- Permanent seat for the exchangeable tool of a coil inserting machine. 40 a year.
- Datum: the front plate's face and tool axis. The tool must sit within 0.05 mm of the plate's bore.
- Front plate: bore 174 mm, 30 mm thick; six M8 threads on 236, one on top. An 8 mm dowel at radius 96, 60° up from the right, enters the tool.
- Tool housing: 156 mm spigot, 9 mm long, behind a 208 mm flange; three M8 screws on 186, one on the right. It comes off forward.
- The housing presses 36 guides back. Their heels reach radius 73 and must stop level with the plate's face.
- Behind that face a magazine turns, 127 mm across; 32 mm behind begins its gear, 165 mm across.
- An M12 spring plunger acts on the magazine from above, 18 mm behind the face, from radius 64.5 to 86.5.
- Load: 22 kg, 415 mm ahead.

The flange has to centre the tool on the front plate. It is turned from a rolled C45 ring, and the housing's seat is ground true to the pilot. Each fit has 0.05 mm of play, or 0.025 mm off centre, so together they stay within 0.05 mm.

- **Pilot, 28 mm long:** the plunger's thread reaches 24 mm behind the face, which leaves 4 mm of metal behind it and 4 mm to the gear.
- **Bore, 131 mm:** it clears the magazine by 2 mm all round. The pilot's wall is then 21.5 mm, so the plunger doesn't stand out and the pilot slides in with it fitted.
- **Seat floor:** level with the plate's face, it gives the guides' heels a stop from radius 65.5 to 73.
- **Flange, 260 × 10 mm:** 1 mm deeper than the 9 mm spigot, so the housing seats on its front and clamps the heels.

The dowel passes through a slip fit, so the tool draws straight off.

The model, in OpenSCAD:

```openscad
// Tool flange.

$fn = 96;
eps = 0.01;

PLAY = 0.05;  // running and slip fits, taken off the shaft
PIN_PRESS = 0.02;
CLEAR_8 = 9;
FLANGE_D = 260;
FLANGE_T = 10;
FLANGE_PILOT = 174;
FLANGE_PILOT_L = 28;
FLANGE_HOLES = ring(236, 6, 30);
FLANGE_SEAT = 15;
HOUSING_D = 156;
FLANGE_BORE = 131;
TOOL_HOLES = ring(186, 3);
TOOL_PIN_D = 8;
TOOL_PIN_AT = [polar(96, 60)];
DETENT_Z = -18;
DETENT_D = 12;

function polar(r, angle) = [r * cos(angle), r * sin(angle)];

function ring(d, count, start = 0) =
    [for (k = [0 : count - 1]) polar(d / 2, start + 360 * k / count)];

module bore(d, z0, z1, at = [[0, 0]]) {
    for (p = at)
        translate([p[0], p[1], z0])
            cylinder(d = d, h = z1 - z0);
}

// Revolves a profile of [diameter, z].
module turned(profile) {
    rotate_extrude($fn = 360)
        polygon([for (p = profile) [p[0] / 2, p[1]]]);
}

module mount() {
    back = -FLANGE_PILOT_L;
    difference() {
        turned([
            [FLANGE_BORE, back],
            [FLANGE_PILOT - 2, back],
            [FLANGE_PILOT - PLAY, back + 1],
            [FLANGE_PILOT - PLAY, 0],
            [FLANGE_D, 0],
            [FLANGE_D, FLANGE_T - 1],
            [FLANGE_D - 2, FLANGE_T],
            [HOUSING_D + 2, FLANGE_T],
            [HOUSING_D, FLANGE_T - 1],
            [HOUSING_D, 0],
            [FLANGE_BORE, 0]
        ]);
        bore(CLEAR_8, -eps, FLANGE_T + eps, FLANGE_HOLES);
        bore(FLANGE_SEAT, FLANGE_T / 2, FLANGE_T + eps, FLANGE_HOLES);
        bore(8, -eps, FLANGE_T + eps, TOOL_HOLES);
        bore(TOOL_PIN_D + PIN_PRESS, -eps, FLANGE_T + eps, TOOL_PIN_AT);
        translate([0, 0, DETENT_Z])
            rotate([-90, 0, 0])
                bore(DETENT_D, 0, FLANGE_PILOT);
    }
}

mount();
```
